The face of a serving robot: a smooth white front for its round head. Datum: the head's centre.

- The rear half meets it in the plane through the centre. It is a sphere of 138 mm radius outside, which runs into a cone below the cheeks, 106 mm across at the neck, 138 mm down.
- A neck disc closes that lower end and carries the head.
- A display, 165 × 100 mm, stands 66 mm ahead with its middle 4 mm below the centre. It is seen through a smoked visor bonded behind this part.
- On each side, 124 mm out, sits an ear cap with a flat rim 120 mm across. A speaker behind it must be heard.
- The rear half slides in between the ear caps and is held by one screw. It must come off when display or speakers are changed.
- Hands will touch it, and it is wiped daily.
- 300 a year.

A half sphere draws straight off a tool, and at 300 a year a forming tool suits it better than an injection mould. I vacuum-form it from ABS with a 3 mm wall and paint it. Forming runs on past the parting, and the shell is then sawn back to a clean edge at seam and chin.

Both sides are sawn flat at 124 mm, where the sphere is 121 mm across. An opening of 112 mm lets the sound out and leaves a ring about 4.6 mm wide, half of it on this part. The ear cap is bonded on this half only, so that the rear half still comes off.

The window is 208 mm wide and 141 mm high, larger than the display all round, so its frame doesn't hide the picture from guests who look from one side. Its sides are arcs of 240 mm radius and its corners 20 mm, which avoids sharp notches in the shell. Window and ear openings are routed after forming, as their edges are seen or bonded.

The part in FreeCAD (millimetres):

```python
"""Head front."""

import math
import FreeCAD as App
import Part
from FreeCAD import Vector

SIDES = (1, -1)
FRONT = -1
WALL = 3
TAIL = 12
BOND_LINE = 0.15
HEAD_R, HEAD_Z, CHIN_ANGLE, CHIN_Z, EAR_X = 138, 1412, 48, 1274, 124
EAR_OPENING = 112  # in the head, under each cap
WINDOW_TOP, WINDOW_BOTTOM, WINDOW_HALF, WINDOW_SIDE_R, WINDOW_CORNER_R = 1475, 1334, 104, 240, 20
WINDOW_Z = (WINDOW_TOP + WINDOW_BOTTOM) / 2 - HEAD_Z


def trim_box(side, z0, z1, half_width=400, seam=BOND_LINE / 2):
    """What a half shell keeps: its own side of the parting, between two heights, less its share of the seam all round."""
    corner = Vector(seam - half_width, min(side, 0) * 400 + side * seam, z0 + seam)
    return Part.makeBox(2 * (half_width - seam), 400, z1 - z0 - 2 * seam, corner)


def head_body(inset):
    """A sphere that runs into a cone under the cheeks."""
    r, a = HEAD_R - inset, math.radians(CHIN_ANGLE)
    cheek, low = (r * math.cos(a), -r * math.sin(a)), CHIN_Z - HEAD_Z - TAIL
    sphere = Part.makeSphere(r, Vector(0, 0, 0), Vector(0, 0, 1), -CHIN_ANGLE, 90, 360)
    cone = Part.makeCone(cheek[0] + (low - cheek[1]) * math.tan(a), cheek[0], cheek[1] - low, Vector(0, 0, low))
    return sphere.fuse(cone)


def head_half(side, seam):
    half = head_body(0).common(trim_box(side, CHIN_Z - HEAD_Z, 2 * HEAD_R, EAR_X, seam / 2))
    half = half.cut(head_body(WALL))
    ears = Part.makeCylinder(EAR_OPENING / 2, 2 * HEAD_R, Vector(-HEAD_R, 0, 0), Vector(1, 0, 0))
    return half.cut(ears)


def window_cutter():
    """The visor's window seen from the front, about the head's centre."""
    depth, height = 2 * HEAD_R, WINDOW_TOP - WINDOW_BOTTOM
    window = Part.makeBox(4 * WINDOW_HALF, depth, height, Vector(-2 * WINDOW_HALF, -depth, WINDOW_Z - height / 2))
    for s in SIDES:
        centre = Vector(s * (WINDOW_SIDE_R - WINDOW_HALF), 0, 0)
        window = window.common(Part.makeCylinder(WINDOW_SIDE_R, depth, centre, Vector(0, -1, 0)))
    window = window.Solids[0]
    corners = [e for e in window.Edges if e.BoundBox.YLength > depth / 2]
    return window.makeFillet(WINDOW_CORNER_R, corners)


result = head_half(FRONT, BOND_LINE).cut(window_cutter())
Part.show(result)
```
